An O-ring serves as the tyre of a small robot's wheel and needs a flank on each side to keep it on when the robot turns on the spot, with up to about 3 N sideways. Design that flank; the two sides share one part, and twenty are needed a year.

It lies flat against a 3 mm plywood disc, 76 mm across, whose edge is the tyre's seat and whose spoke windows end at radius 27.5. The cord is 5.8 mm thick as stretched, centred on the disc's thickness at radius 40.9. Three 3 mm pegs on a 64 mm circle pass through disc and flanks. The tread is at radius 43.8, and only the tyre may touch the floor.

The cord is wider than the disc, 5.8 against 3 mm, so it overhangs both faces and the flank has to meet it low on its side. An outside diameter of 78 mm puts the flank 1 mm above the seat and still 4.8 mm off the floor.

A square corner there would press nearly 0.5 mm into the rubber. So after laser-cutting the ring from 3 mm plywood, I rout a 0.7 mm chamfer on the outer edge of one face. That face goes toward the disc, and the chamfer then just meets the cord. Turned over, the same ring fits the other side.

The 55 mm bore follows the ends of the spoke windows and leaves a band 10.5 mm wide on the disc for glue. The three peg holes are 3.1 mm, 0.1 mm over the pegs, so the ring is centred while the glue sets.

CAD program (CadQuery, mm):

```python
"""Wheel ring."""

import cadquery as cq

PLY = 3
RING_D, RING_BORE = 78, 55
GROOVE_CHAMFER = 0.7  # the flanks of the tyre's groove
PEGS, PEG_D, PEG_PCD = 3, 3, 64  # at the end of every second spoke; they centre the rings on the disc
PEG_PLAY = 0.1  # for the glue

ring = (
    cq.Workplane("XY")
    .circle(RING_D / 2)
    .extrude(PLY)
    .faces(">Z")
    .edges()
    .chamfer(GROOVE_CHAMFER)
)
ring = ring.cut(cq.Workplane("XY").circle(RING_BORE / 2).extrude(PLY))
ring = ring.cut(
    cq.Workplane("XY")
    .polarArray(PEG_PCD / 2, 0, 360, PEGS)
    .circle((PEG_D + PEG_PLAY) / 2)
    .extrude(PLY)
)

result = ring
```
